- Lower front rail of a cabinet's wide door opening. Two doors shut against stops that stand on it.
- At each end it meets an upright steel lug 20 mm wide. The lugs' facing sides are 800.5 mm apart.
- From the left lug, two door stops 20 mm wide are fixed to its rear face, centred at 388 and 411 mm. They overlap its top 9 mm.
- Its front lies flush with the cabinet's posts. The cabinet's floor begins 23.5 mm behind that plane, and a stop is 2.5 mm thick.
- A hand on the doors presses each stop backward with 50 N, 26 mm above the rail's mid-height. The rail may bend 2 mm, so that the doors still look flush.
- Outdoors, 10,000 a year.

Stiffness sets the section. Both stops press near the middle, so I take 100 N at mid-span. A 20 x 20 x 1 mm steel tube bends about 1.2 mm at 45 MPa. A 16 mm tube with the same wall would bend about 2.4 mm and miss the limit.

With the stops behind it, the 20 mm tube reaches 22.5 mm back and clears the floor by 1 mm, so under the full push the stops just touch it.

The rail is S235, sawn square to 800.5 mm. The lugs are as wide as the tube, so they close its ends when they are welded on. It has no holes, which keeps rain out, and it is powder coated after welding.

The part in CadQuery (millimetres):

```python
"""Long front rail."""

import cadquery as cq

BIG, SMALL = 20, 16  # the square tubes of the frames
WALL, CORNER = 1, 1.5  # their wall and outside corner radius
STRIP = 2.5  # lugs, plates and tabs
DIVIDER_X = 835
WIDE_BAY = (BIG, DIVIDER_X - SMALL / 2)
NUT_HEAD_H = 1.5


def tube(size, length):
    """Square tube along x."""
    bore = (
        cq.Workplane("XY")
        .box(length, size - 2 * WALL, size - 2 * WALL)
        .edges("|X")
        .fillet(CORNER - WALL)
    )
    return cq.Workplane("XY").box(length, size, size).edges("|X").fillet(CORNER).cut(bore)


bay = WIDE_BAY

result = tube(BIG, bay[1] - bay[0] - 2 * STRIP - NUT_HEAD_H)
```
